In our rack shelf, a 0.9 kg power supply slides in above another one and needs something to run on from the moment it enters. The bay's two side walls are 1.21 mm sheet with inner faces 79.3 mm apart. Each has three slots, 6.2 mm long and 1.36 mm high, centred 24, 110 and 200 mm in from the rear face. The lower supply's top and the upper one's underside are 1.5 mm apart, and the slots' centre line lies 0.6 mm below the upper one. Both supplies are 220 mm long, and a circuit board stands behind them at 232 mm. They are changed by hand with the shelf live, so nothing may catch. There is no welding here. Quantity: 2,000 a year.

Only 1.5 mm is free between the supplies, which rules out any folded edge. A flat plate of 1.21 mm galvanised steel fits and leaves 0.29 mm above the lower supply. Across the 79.3 mm span, 9 N spread evenly gives a moment of 9 x 79.3 / 8 = 89 N·mm. The section modulus is 215.5 x 1.21² / 6 = 53 mm³, so the stress is 1.7 MPa and the plate stays flat.

It runs unbroken from 0.5 to 216 mm behind the rear face, so the supply's leading edge never meets a gap. The outline is laser cut. Three tabs a side, 6 mm wide, pass through the walls' slots, and the ends that stand out are upset into heads of about 2 x 7 x 0.8 mm. That ties the two walls together without screws or welds, and the heads lie outside the bay.

CAD program (CadQuery, mm):

```python
"""Supply shelf. Carries the upper supply from the mouth of its bay on.

Drawn on edge and as staked: x is its thickness, y runs in from the rear face, z runs across the bay from its middle.
The laser-cut blank has plain tabs 6 mm wide, which stand 1.55 mm out of the walls before they are upset.
"""

import cadquery as cq

SIDES = (-1, 1)
T = 1.21
TAB_W, STAKE_H = 6, 0.8
SUPPLY_W = 78.5
SUPPLY_L = 220
SUPPLY_BAY = SUPPLY_W / 2 + 0.4
SHELF_TABS = (24, 110, 200)

half = SUPPLY_BAY
span = (0.5, SUPPLY_L - 4)
tabs = SHELF_TABS

head = (T + 0.8, TAB_W + 1)

plate = cq.Workplane("XY").box(T, span[1] - span[0], 2 * half).translate((0, sum(span) / 2, 0))
tongues = (
    cq.Workplane("XY")
    .pushPoints([(0, y) for y in tabs])
    .box(T, TAB_W, 2 * (half + T))
)
heads = (
    cq.Workplane("XY")
    .pushPoints([(0, y, s * (half + T + STAKE_H / 2)) for y in tabs for s in SIDES])
    .box(*head, STAKE_H)
)

result = plate.union(tongues).union(heads)
```
